- Sits at one end of a servo rotor and gives up metal when the finished rotor is balanced. It also closes the end of the magnet row.
- Shaft: steel seat of 15.04 mm.
- Rotor core beside it: 23 in diameter, with magnets around it out to 28 and a bandage out to 28.5.
- Around it: a fixed plastic part with a 30.7 bore.
- The rotor weighs about 0.4 kg, turns at 6,000 /min and must reach balance grade G2.5. Correction is by drilling, in a plane at each end. The ball bearings are already on the shaft then: one of 28 outside diameter, 19.5 from the ring at its end, and one of 35, 22.5 from the other ring.
- It must not lead the magnets' flux from pole to pole.
- Up to about 95 C.
- 10,000 a year.

G2.5 at 6,000 /min allows 2.5 / 628 = 0.004 mm of offset, or 1.6 g mm on a 0.4 kg rotor. That is what may remain, 0.8 g mm at each end; all that the rotor has beyond it must be drilled away. The bearings keep a drill from the ring's faces, so the holes go in from its rim, toward the axis. A hole of 2.5 mm drilled 4 mm deep removes 0.053 g at a mean radius of 11.75 and corrects 0.6 g mm. A thickness of 4 mm leaves 0.75 mm on each side of it. Nine such holes, 20 degrees apart, correct 3.6 g mm together, so the ring can put right an end that starts with up to 4.4 g mm.

Steel would short the magnets at their ends, so the ring is turned from 6061-T6 aluminium. Its outside is 27.5 mm. It covers nearly the whole end of the magnets, yet stays inside the bandage.

The bore is 15 mm, pressed on with 0.04 mm of grip. At 95 C aluminium loses 11.5e-6 x 15 x 75 = 0.013 mm of that, so the ring stays tight. All edges are chamfered.

The model, in CadQuery:

```python
"""Balancing ring."""

import cadquery as cq

ROTOR_SEAT_D = 15
BALANCE_D, BALANCE_T = 27.5, 4  # a ring at each end closes the packs, and is drilled to bring the finished rotor to G2.5

ring = cq.Workplane("XY").circle(BALANCE_D / 2).circle(ROTOR_SEAT_D / 2).extrude(BALANCE_T)

result = (
    ring
    .edges(cq.selectors.RadiusNthSelector(-1)).chamfer(0.3)
    .edges(cq.selectors.RadiusNthSelector(0)).chamfer(0.4)
)
```
